- Holds the right side of a portable seat down on a bleacher plank. The user turns it by hand a quarter turn: level toward the seat's middle for carrying, or down for use.
- Datum: its fore-and-aft turning axis, midway between two bearings. The axis is 11 mm above the plank's top and 117 mm from the seat's middle.
- Bearings: 8.3 mm bores in two cheeks 4 mm thick, with outer faces 27 mm before and behind the datum. The front cheek must stand at least 5 mm inside the plank's front edge.
- Planks are 38 to 50 mm thick. Reach at least 50 mm under them.
- A 3 mm pin, 21.5 mm behind the datum and at 45 degrees to the hook's plane, limits the turn and takes a spring's thrust.
- The plank presses down on the hook with 330 N, up to 15 mm inside its edge.
- Outdoors. 60,000 a year.

One bent rod can be shaft, shank and free leg at once, so there is no joint to fail. I use S355 steel rod, 8 mm, cold formed and zinc plated.

The plank's edge can lie 12 mm from the shank's axis, where the bend ends, and the load 15 mm further in: 330 x 27 = 8,910 N mm, or 177 MPa in 8 mm rod. A 6 mm rod would see 420 MPa, past the 355 MPa yield.

The free leg's axis lies 67 mm from the turning axis. That gives a 52 mm throat below the plank's top, 2 mm more than the thickest plank. The shank stands 40 mm ahead of the datum, which puts the front cheek at least 6 mm inside the plank's edge when the hook is pushed home. The leg runs back 60 mm, 56 mm of it clear of the shank. Both bends have an inside radius of 8 mm, one rod diameter. The tail passes 3 mm beyond the rear cheek, and the pin's hole sits near that end, away from the hook's load.

The part in CadQuery (millimetres):

```python
"""Right hook."""

import cadquery as cq

BASE_Z = 11
PIN = 3
CARRIER_LENGTH = 54
CARRIER_CHEEK = 4
ROD = 8
ROD_BEND = 12
HOOK_TAIL = 30
HOOK_THROAT = 52
HOOK_REACH = 60
CARRIER_ROOM = CARRIER_LENGTH / 2 - CARRIER_CHEEK
HOOK_NOSE, HOOK_DROP = CARRIER_LENGTH / 2 + ROD_BEND + 1, BASE_Z + HOOK_THROAT + ROD / 2
PIN_Y = PIN / 2 - CARRIER_ROOM
PIN_WAY = (-1, 0, 1)  # the pin's tip meets the carrier's floor and roof a quarter turn apart

path = (
    cq.Workplane("XY")
    .moveTo(0, -HOOK_TAIL)
    .lineTo(0, HOOK_NOSE - ROD_BEND)
    .tangentArcPoint((-ROD_BEND, HOOK_NOSE), relative=False)
    .lineTo(ROD_BEND - HOOK_DROP, HOOK_NOSE)
    .tangentArcPoint((-HOOK_DROP, HOOK_NOSE - ROD_BEND), relative=False)
    .lineTo(-HOOK_DROP, HOOK_NOSE - HOOK_REACH)
)

hole = (
    cq.Workplane(cq.Plane(origin=(0, PIN_Y, 0), xDir=(0, 1, 0), normal=PIN_WAY))
    .circle(PIN / 2)
    .extrude((ROD + 1) / 2, both=True)
)

result = (
    cq.Workplane("XZ", origin=(0, -HOOK_TAIL, 0))
    .circle(ROD / 2)
    .sweep(path)
    .cut(hole)
)
```
